This bracket carries a 40 kg servo motor on its machine and holds the front shaft bearing. Measured back from the mounting face, the machine takes a 174 mm square flange, a 114.3 mm pilot 3.2 mm high and four M12 bolts on a 200 mm circle. A 40 × 80 × 18 bearing lies at 9 to 27 mm, behind a 90 mm seal carrier that ends at 5 mm. The stator, an octagon 173 mm across flats with a 161 mm register bore 3 mm deep, begins at 42 mm; its windings reach forward to 19.5 mm between radii 58.5 and 74.4. On a 172 mm circle, four M6 bolts at 22.5° and every 90° have head seats at 26 mm, and two 6 mm pins at 67.5° and 247.5° enter 10 mm. Loads are 2,390 N across the bearing, 590 N axially and 83 N m. One hoist point is needed, within the flange's square; the motor's other one is on the rear bracket, at 288 mm and 51 mm to one side of centre. Coolant splashes it; 12,000 a year.

Bolt ears, a bearing seat and a hoist point in one piece call for a casting. The ears are 18 mm thick and the hoist lug is solid, sections in which pressure die casting tends to leave pores, so A356 is cast in a gravity die and painted.

The air gap depends on the bearing seat being true to the stator. The pilot is turned first; held on it, the seat, the stack face and the centring lugs are cut in one chucking. Six lugs at the corner bosses, 2.5 mm high and 160.96 mm across, enter the 161 mm register with 0.04 mm play and stop short of its floor.

A 6 mm floor with eight ribs carries the bearing hub. The ribs end at 15 mm, which leaves 4.5 mm to the windings. The hub's face lies 0.15 mm below the bearing, so a plate screwed to its four M4 holes nips the outer ring. The M8 hoist hole sits 51 mm off centre in a lug flush with the flange, on the opposite side from the rear bracket's. The motor is lifted by both, never by this one alone.

Uncut, the lug's side would stand 10 mm from the axis of the M12 bolt beside it. An 18 mm socket head would fit there, but a 24 mm washer would strike the lug by 2 mm. That ear therefore has a spot face 26 mm across, which cuts into the lug's side and leaves 2.8 mm beside the M8 thread. It lies at 17.5 mm, 0.5 mm into the ear, so that it cleans up the cast face.

The model, in CadQuery:

```python
"""Front bracket."""

import math
import cadquery as cq

flange, flange_round, flange_t = 174, 230, 9
bolt_circle, bolt_hole = 200, 13.5
ear_d, ear_t = 29, 18
spot_d, spot_z = 26, 17.5  # the spot face gives a 24 washer room beside the hoist lug
pilot_d, pilot_h = 114.29, 3.2
pip_at, pip_d, pip_h = (52, 82.5), 4, 4.5
corner_r = 6
stack_front = 42
register_d, register_play, centring_h, centring_w = 161, 0.04, 2.5, 9
tie_r, tie_angle, tie_bore, tie_hole = 86, 22.5, 10.5, 6.6
tie_seat = 26
dowel_angle = 67.5
dowel_d = 6
dowel_depth = 12
lug_x, lug_r, front_lug_z = 51, 9.5, 20.5
stock = 1
side_draft = 0.7
core_draft = 2
blend = 1.5
room, corner_boss_r = 163, 8
front_floor = 6
rib_t = 3.5
lifting_hole = (6.8, 16.5, 8, 14.5, 0.8)  # for an M8 eye bolt
keeper_holes = (3.3, 14, 4, 11.5)
front_bearing, front_bearing_z = (40, 80, 18), 9  # 6208
keeper_z = front_bearing_z + front_bearing[2]
keeper_r = 46
keeper_seat = keeper_z - 0.15  # the outer ring stands proud of the hub, so that the keeper nips it
shoulder_r = 36
carrier_d = 90
carrier_floor = 5


def polar(r, angle):
    return r * math.cos(math.radians(angle)), r * math.sin(math.radians(angle))


def around(r, count, first=0):
    return [polar(r, first + 360 * k / count) for k in range(count)]


def lean(height, angle):
    return height * math.tan(math.radians(angle))


def level(z):
    return cq.Workplane("XY", origin=(0, 0, z))


tie_spots, dowel_spots = around(tie_r, 4, tie_angle), around(tie_r, 2, dowel_angle)
bolt_spots, keeper_spots = around(bolt_circle / 2, 4, 45), around(keeper_r, 4, 45)


def outline(corners):
    """A sketch through corners (u, v) or (u, v, radius)."""
    points = [c[:2] for c in corners]
    sketch = cq.Sketch().polygon(points + points[:1])
    for u, v, radius in (c for c in corners if len(c) == 3):
        sketch = sketch.vertices(cq.selectors.NearestToPointSelector((u, v, 0))).fillet(radius).reset()
    return sketch


def turned(corners):
    """The half section through corners, in r and z, revolved about z."""
    return cq.Workplane("XZ").placeSketch(outline(corners)).revolve(360, (0, 0, 0), (0, 1, 0))


def drafted(profile, height, angle, edge=0):
    """The profile drawn up (or down) along z with draft; edge rounds the rim of its small end."""
    body = profile.extrude(height, taper=angle)
    if edge:
        body = body.edges(">Z" if height > 0 else "<Z").fillet(edge)
    return body


def octagon(across):
    return cq.Sketch().regularPolygon(across / 2 / math.cos(math.radians(22.5)), 8, 22.5)


def coil_room():
    """The mouth of a bracket: an octagon less the bosses of tie bolts and dowels."""
    return (
        octagon(room)
        .parray(tie_r, tie_angle, 360, 4).circle(corner_boss_r, mode="s").reset()
        .parray(tie_r, dowel_angle, 360, 2).circle(corner_boss_r, mode="s").reset()
        .vertices().fillet(4).reset()
    )


def centring_lugs(mouth):
    """The cast lugs on a bracket's corner bosses, whose backs are turned to enter the stack's register"""
    r = register_d / 2 + stock - 3
    plan = (
        cq.Sketch()
        .parray(r, tie_angle, 360, 4).rect(6, centring_w).reset()
        .parray(r, dowel_angle, 360, 2).rect(6, centring_w).reset()
        .vertices().fillet(1).reset()
    )
    return drafted(level(mouth - 1).placeSketch(plan), centring_h - stock + 1, 3)


def centring_corners(face):
    """The turned step of the lugs in r and z, from their lead-in to the face for the stack."""
    r, top = (register_d - register_play) / 2, face + centring_h
    return [(r - 1, top + 0.5), (r, top - 0.5), (r, face)]


def hole(start, way, d, depth, tap=0, tap_depth=0, mouth=0):
    """A drilled hole with its 140 degree point; tap is the thread's size, mouth the size of its chamfer."""
    wide = (tap or d) / 2
    corners = [(0, -1), (wide + mouth, -1), (wide + mouth, 0), (wide, mouth)] if mouth else [(0, -1), (wide, -1)]
    corners += [(wide, tap_depth), (d / 2, tap_depth)] if tap else []
    corners += [(d / 2, depth), (0, depth + lean(d / 2, 20))]
    return turned(corners).val().moved(cq.Plane(origin=start, normal=way).location)


def touches(edge, body):
    """Whether the middle of the edge lies on the body."""
    return cq.Vertex.makeVertex(*edge.positionAt(0.5).toTuple()).distance(body.val()) < 1e-3


BACK, FORTH, DOWN = (0, 0, 1), (0, 0, -1), (0, -1, 0)


def front_casting():
    """The front bracket as it leaves the die, with stock on the faces that fit."""
    face, mouth = -stock, stack_front + stock
    seat_r, carrier_r = front_bearing[1] / 2, carrier_d / 2

    plate = cq.Sketch().rect(flange, flange).circle(flange_round / 2, mode="i").vertices().fillet(3).reset()
    envelope = drafted(level(face).rect(flange, flange), stack_front, side_draft)

    foot = -lug_x - lug_r - lean(front_lug_z - flange_t, core_draft)
    lug = (
        cq.Workplane("XZ", origin=(0, flange / 2, 0))
        .placeSketch(outline([(-30, 2), (foot, 2), (-lug_x - lug_r, front_lug_z + lug_r, lug_r), (-30, front_lug_z + lug_r)]))
        .extrude(32)
        .intersect(envelope)
    )

    hollow = drafted(level(mouth + centring_h).placeSketch(coil_room()), front_floor - mouth - centring_h, core_draft, edge=2)
    # bearing hub, with the bosses of the keeper's screws and eight ribs
    hub = turned([(0, 0), (55, 0), (55, front_floor), (51.5, front_floor, 2), (50.5, 11, 3), (45.5, 16, 3),
                  (45, keeper_z + stock), (0, keeper_z + stock)])
    posts = drafted(level(front_floor - 1).pushPoints(keeper_spots).circle(11.5 / 2), keeper_z + stock - front_floor + 1, core_draft)
    ribs = drafted(level(front_floor - 1).polarArray(64, 0, 360, 8).rect(42, rib_t + 0.7), 10, core_draft, edge=1)
    hollow = hollow.cut(hub).cut(posts).cut(ribs)

    body = (
        drafted(level(face).placeSketch(plate), flange_t - face, side_draft, edge=0.8)
        .union(drafted(level(face).placeSketch(octagon(flange).vertices().fillet(corner_r).reset()), mouth - face, side_draft))
        .union(lug)
    )
    ears = drafted(
        level(flange_t - 1).polarArray(bolt_circle / 2 - 8, 45, 360, 4).slot2D(16 + ear_d - 0.6, ear_d - 0.6),
        ear_t - flange_t + 1, core_draft, edge=1,
    )
    eared = body.union(ears)
    seams = [e for e in eared.edges().vals() if touches(e, body) and touches(e, ears)]
    body = eared.newObject(seams).fillet(blend)

    pip = drafted(level(flange_t - 1).pushPoints([pip_at]).circle(pip_d / 2), pip_h + 1, core_draft, edge=0.8)
    pilot = drafted(level(face).circle((pilot_d + 2 * stock + 0.2) / 2), -pilot_h, core_draft)
    bore = turned([(0, -5), (carrier_r - 0.8, -5), (carrier_r - 1.2, carrier_floor - stock, 1.5), (shoulder_r - 0.8, carrier_floor - stock),
                   (shoulder_r - 1.1, front_bearing_z + stock), (seat_r - 1.4, front_bearing_z + stock, 1.5),
                   (seat_r - 0.7, keeper_z + 2), (0, keeper_z + 2)])
    return body.union(pip).union(pilot).union(centring_lugs(mouth)).cut(hollow).cut(bore)


seat_r, carrier_r = front_bearing[1] / 2, carrier_d / 2
# turned: mounting face, pilot and the carrier's bore; then, held on the pilot, the bearing's seat, the faces for keeper and stack, and the lugs
part = front_casting().cut(
    turned([(0, -6), (120, -6), (120, 0), (pilot_d / 2, 0), (pilot_d / 2, 0.5 - pilot_h), (pilot_d / 2 - 0.5, -pilot_h), (carrier_r + 0.8, -pilot_h),
            (carrier_r, 0.8 - pilot_h), (carrier_r, carrier_floor), (shoulder_r, carrier_floor), (shoulder_r, front_bearing_z), (seat_r, front_bearing_z),
            (seat_r, keeper_seat - 0.8), (seat_r + 0.8, keeper_seat), (56, keeper_seat), (56, stack_front + centring_h + 0.5), *centring_corners(stack_front),
            (120, stack_front), (120, stack_front + 5), (0, stack_front + 5)])
)
holes = [hole((*at, 0), BACK, bolt_hole, ear_t, mouth=0.6) for at in bolt_spots]
holes += [cq.Solid.makeCylinder(spot_d / 2, stack_front - spot_z, cq.Vector(*bolt_spots[1], spot_z))]  # the ear beside the hoist lug
holes += [hole((*at, 0), BACK, tie_hole, stack_front) for at in tie_spots]
holes += [cq.Solid.makeCylinder(tie_bore / 2, tie_seat, cq.Vector(*at, 0)) for at in tie_spots]
holes += [hole((*at, stack_front), FORTH, dowel_d, dowel_depth, mouth=0.4) for at in dowel_spots]
holes += [hole((*at, keeper_seat), FORTH, *keeper_holes) for at in keeper_spots]
holes += [hole((-lug_x, flange / 2, front_lug_z), DOWN, *lifting_hole)]
for tool in holes:
    part = part.cut(cq.Workplane(obj=tool))

result = part
```
